In an underwater gripper a motor turns a steel M6 × 1 screw, and a nut turns this into the push of a rod. Design the nut.

- It slides in a 12 mm bore, in grease, on the dry side of the seals. With the jaws closed, this bore ends 1.5 mm in front of the rod's shoulder.
- Rod: a tail of 4.94 mm diameter and 8 mm length behind an 8 mm shoulder that is chamfered to 7.36 mm, with a 2 mm cross hole 4 mm from the shoulder. The rod can't turn, and must keep the nut from turning.
- With the jaws closed, the screw's tip is 27 mm behind the rod's shoulder. To open, rod and nut move back 14 mm over the screw.
- Push: 710 N, highest with the jaws closed. Screw torque: 0.4 N m, at most 0.5 N m.
- It must not seize on the screw if grease runs short.
- 20 a year.

Bronze on steel tolerates poor lubrication, so the nut is phosphor bronze, turned in one chucking so that thread, bore and outside run true.

It is 37 mm long. With the jaws closed the screw is engaged over its last 10 mm, of which about 9.3 mm is full thread. Each turn offers about 8.6 mm², so 710 N press with 710 / (9.3 × 8.6) = 8.9 MPa. Opening drives the screw in to 24 mm, and the thread is 26 mm deep.

One 5 mm bore runs right through: it is the tapping size for M6 and also fits the rod's tail. The rod's shoulder sits on the nut's front face and takes the push, at about 31 MPa. A 2 mm cross pin takes the pull and the torque. If the motor stalls while opening, the pull is about 710 × 0.5 / 0.4 = 890 N, or 445 N on each side of the tail; the torque adds 0.5 N m / 5 mm = 100 N at right angles. Together that is about 460 N on each of the pin's two sections, or 230 MPa in a spring pin with a 0.4 mm wall, which spring steel holds. The outside is 11.94 mm, for an easy slide in the 12 mm bore.

A plain round nut would jam on its own grease. Closing sweeps 14 mm × 63 mm² = 880 mm³ toward the closed end of the 12 mm bore, and the gap of 0.03 mm all round lets too little past; on opening, the screw traps grease inside the nut in the same way. So a flat 1 mm deep runs along the nut's whole outside, a quarter turn from the pin. It opens a way of 4.7 mm², up to 1 mm high, where the gap alone has 1.1 mm², and leaves 2 mm of wall over the thread. A 2 mm hole leads from this flat into the bore, 9.5 mm behind the front face: there it lies between the rod's tail, which ends at 8 mm, and the thread, which ends at 11 mm. Flat and hole are cut after the turning, and deburred.

The model, in CadQuery:

```python
"""Drive nut. Runs in grease on the dry side of the seals.

z points toward the jaws: the thread opens at z = 253, and the rod's shoulder sits on the front face at z = 290.
"""

import cadquery as cq

LEAD_IN = 0.5
NUT_L = 26
NUT_D = 12
NUT_Z0 = 253
NUT_Z1 = 290
ROD_END_D = 5
ROD_PIN_D = 2
ROD_PIN_AT = 4
FLAT_DEPTH = 1
VENT_D = 2
VENT_AT = 9.5  # behind the front face, between the rod's tail and the thread

r, bore = NUT_D / 2 - 0.03, ROD_END_D / 2
part = (
    cq.Workplane("XZ")
    .polyline([(bore, NUT_Z0), (r - LEAD_IN, NUT_Z0), (r, NUT_Z0 + LEAD_IN), (r, NUT_Z1 - 1), (r - LEAD_IN, NUT_Z1), (bore, NUT_Z1)])
    .close()
    .revolve(360, (0, 0, 0), (0, 1, 0))
)

thread = cq.Workplane("XY", origin=(0, 0, NUT_Z0)).circle(6 / 2).extrude(NUT_L)
pin = cq.Workplane("YZ", origin=(0, 0, NUT_Z1 - ROD_PIN_AT)).circle(ROD_PIN_D / 2).extrude(NUT_D / 2, both=True)
# a flat lets the grease past the nut
flat = cq.Workplane("XY", origin=(0, r - FLAT_DEPTH, NUT_Z0)).box(NUT_D, NUT_D, NUT_Z1 - NUT_Z0, centered=(True, False, False))
# lets out what the screw displaces
vent = cq.Workplane("XZ", origin=(0, 0, NUT_Z1 - VENT_AT)).circle(VENT_D / 2).extrude(-NUT_D / 2)

result = part.cut(thread).cut(pin).cut(flat).cut(vent)
```
